A 28 inch carbon propeller has to sit on a flat-topped outrunner motor, but the motor's shaft head stands in its way. Your part goes between them and spins with both, at up to 3,700 rpm.

Heights are from the motor's top face.
- Motor: four M3 threads on a 20 mm circle, at 45 degrees. A ground shaft head, 13 mm in diameter and 3 high, stands in the middle and is the true centre.
- Propeller: hub 32 mm in diameter and 5 thick, 6 mm bore, four 3.2 mm holes on a 20 mm circle, at 0 and 90 degrees. A 2 mm plate with the same bore lies on top of it.
- Near the motor's edge the blades dip 1 mm below the hub; keep them 8 mm clear of the motor.

Lift is 88 N and torque 3 N·m. Runout shows at once as vibration. 80 a year.

Both screw patterns lie on the same 20 mm circle, turned by 45 degrees, so one disc can hold both. It is 28 mm in diameter and 12 high, which leaves about 11 mm under the blades.

Runout decides the process. I turn it from 7075: a 13.05 mm recess, 3.3 deep, fits over the shaft's head, and a 5.95 mm spigot centres the propeller. The spigot is 10 mm high, so it passes through hub and plate and stands 3 mm proud, with a 1 mm lead.

The motor screws sit in counterbores 6 mm wide and 7 deep. Their heads stay below the propeller's seat and clamp 5 mm of metal. Between them, four M3 threads through the disc take the propeller's screws.

3 N·m on a 10 mm radius is 75 N a screw, which the clamped faces share. 7075 gives those threads more strength than 6061 would, and the propeller comes off often.

CAD program (CadQuery, mm):

```python
"""Prop adapter."""

import cadquery as cq

M3_CLEAR = 3.4
BREAK = 0.3
SPOT_D = 6
SHAFT_HEAD = (13, 3)
ADAPTER_D, ADAPTER_H, ADAPTER_SINK, PROP_PCD, SPIGOT_D, SPIGOT_H = 28, 12, 7, 20, 6, 10
SPIGOT_PLAY, SPIGOT_LEAD = 0.05, 1

ADAPTER_RECESS = (SHAFT_HEAD[0] + SPIGOT_PLAY, SHAFT_HEAD[1] + 0.3)

adapter = (
    cq.Workplane("XY")
    .circle(ADAPTER_D / 2)
    .extrude(ADAPTER_H)
    .edges("%CIRCLE")
    .chamfer(BREAK)
)

spigot = (
    cq.Workplane("XY")
    .circle((SPIGOT_D - SPIGOT_PLAY) / 2)
    .extrude(ADAPTER_H + SPIGOT_H)
    .faces(">Z")
    .edges()
    .chamfer(SPIGOT_LEAD)
)
adapter = adapter.union(spigot)

# sits over the shaft's head
recess = cq.Workplane("XY").circle(ADAPTER_RECESS[0] / 2).extrude(ADAPTER_RECESS[1])
adapter = (
    adapter.cut(recess)
    .faces("<Z")
    .edges(cq.selectors.RadiusNthSelector(0))
    .chamfer(BREAK)
)

top = cq.Workplane("XY", origin=(0, 0, ADAPTER_H))
adapter = (
    adapter.copyWorkplane(top)
    .polarArray(PROP_PCD / 2, 45, 360, 4)
    .cboreHole(M3_CLEAR, SPOT_D, ADAPTER_SINK)
)
adapter = (
    adapter.copyWorkplane(top)
    .polarArray(PROP_PCD / 2, 0, 360, 4)
    .hole(3)  # M3
)

result = adapter
```
